Design the floor of a benchtop robot's base; we need 300 a year. It ties two cross members, carries six feet and leaves a way in for the electrics. Datum: x = 0 middle, y = 0 the columns' front, z = 0 bench; the underside is at z = 21.

- Cross members, 40 wide, stand on it at y = −292 and 50, ends at x = ±309; M5 screws at x = ±90 and ±280.
- Feet: M5 at x = ±303, y = −340, −128, 85. Together they carry 815 N, shared evenly on a flat bench.
- Electrics tray, screwed on from below: clear opening 560 × 268, y from −261 to 7; M4 at x = ±90 and ±270, y = −267.5 and 13.5.
- M3 shoulder screws for the nose at x = 0 and ±290, y = −400; for the rear panel at x = −240, −60, 240, y = 108.
- Earth stud, 4 mm, at (−250, 18.5).
- Room: side walls at x = ±317, column pads at ±309 from y = 0 back, rear panel at y = 118.5.

The floor is a flat plate with many threads and a large hole, so I laser-cut it from 3 mm DC01, fold it, tap it in a jig and zinc it. Three millimetres gives the M3 to M5 screws a direct thread; lock nuts back up the feet.

The opening leaves only narrow strips at the sides, and the middle feet push up on them between the cross members. I fold a lip up each side, 24 mm high overall, from y = −380 to −10. It must stop there, because the column pads follow. Past its end the flat strip is 28.5 mm wide. One foot's 136 N puts 65 N on the rear member, 40 mm away: 65 × 40 / 43 mm³ = 60 MPa, which the steel carries.

The lips' outer faces are at x = ±316.5, 0.5 mm inside the walls. Their bends start at 310.5, beyond the members' ends, so the members stand flat. Beside the pads the plate narrows to ±308.5. The earth stud's hole stays sharp-edged for clinching.

The model, in CadQuery:

```python
"""Floor."""

import cadquery as cq

pitches_unused = None
clearances = {3: 3.4, 4: 4.5, 5: 5.5, 6: 6.6}
del pitches_unused
base_w = 640
base_rear = 120
shell_low = 21
shell_t = 3
inner_x = base_w / 2 - shell_t
panel_x = inner_x - 0.5
foot_d = 34
foot_h = shell_low
foot_x, foot_ys = base_w / 2 - foot_d / 2, (-340, -128, 85)
floor_t, floor_ys, floor_lip_ys, floor_lip_top = 3, (-425, 116), (-380, -10), 45
hatch_w, hatch_ys = 560, (-261, 7)              # the floor's opening for the electrics
tray_laps, tray_screw_xs = (5, 13), (-270, -90, 90, 270)
pad_t = 8
pad_x = inner_x - pad_t
member_ys = (-292, 50)
member_floor_xs = (-280, -90, 90, 280)
nose_screw_xs, nose_screw_y = (-290, 0, 290), -400
rear_lip_xs, rear_lip_y = (-240, -60, 240), base_rear - 12
earth_at = (-250, 18.5)


def middle(pair):
    return (pair[0] + pair[1]) / 2


def grid(xs, ys):
    """Every point of these x and y."""
    return [(x, y) for x in xs for y in ys]


tray_holes = grid(tray_screw_xs, (hatch_ys[0] - tray_laps[1] / 2, hatch_ys[1] + tray_laps[1] / 2))
nose_screw_spots, rear_lip_spots = grid(nose_screw_xs, [nose_screw_y]), grid(rear_lip_xs, [rear_lip_y])


def make_floor():
    half, lip = pad_x - 0.5, panel_x - 2 * floor_t
    right = [
        (half, floor_ys[0]),
        (half, floor_lip_ys[0]),
        (lip, floor_lip_ys[0]),
        (lip, floor_lip_ys[1]),
        (half, floor_lip_ys[1]),
        (half, floor_ys[1]),
    ]
    sheet = (
        cq.Workplane("XY", origin=(0, 0, foot_h))
        .polyline(right + [(-x, y) for x, y in reversed(right)])
        .close()
        .extrude(floor_t)
        .edges("|Z")
        .edges("<Y or >Y")
        .fillet(3)
    )
    hatch = (
        cq.Workplane("XY", origin=(0, middle(hatch_ys), foot_h))
        .box(hatch_w, hatch_ys[1] - hatch_ys[0], floor_t, centered=(True, True, False))
        .edges("|Z")
        .fillet(3)
    )
    flange = (
        cq.Workplane("XZ", origin=(0, floor_lip_ys[1], 0))
        .moveTo(lip - 10, foot_h)
        .lineTo(lip, foot_h)
        .tangentArcPoint((panel_x, foot_h + 2 * floor_t), relative=False)
        .lineTo(panel_x, floor_lip_top)
        .lineTo(panel_x - floor_t, floor_lip_top)
        .lineTo(panel_x - floor_t, foot_h + 2 * floor_t)
        .tangentArcPoint((lip, foot_h + floor_t), relative=False)
        .lineTo(lip - 10, foot_h + floor_t)
        .close()
        .extrude(floor_lip_ys[1] - floor_lip_ys[0])
    )
    return (
        sheet.cut(hatch)
        .union(flange)
        .union(flange.mirror("YZ"))
        .copyWorkplane(cq.Workplane("XY", origin=(0, 0, foot_h)))
        .pushPoints(grid(member_floor_xs, member_ys))
        .circle(clearances[5] / 2)
        .cutBlind(floor_t)
        .pushPoints(grid((-foot_x, foot_x), foot_ys))
        .circle(5 / 2)
        .cutBlind(floor_t)
        .pushPoints(nose_screw_spots + rear_lip_spots)
        .circle(3 / 2)
        .cutBlind(floor_t)
        .pushPoints(tray_holes)
        .circle(4 / 2)
        .cutBlind(floor_t)
        .pushPoints([earth_at])                 # sharp-edged, for a clinch stud
        .circle(4 / 2)
        .cutBlind(floor_t)
    )


result = make_floor()
```
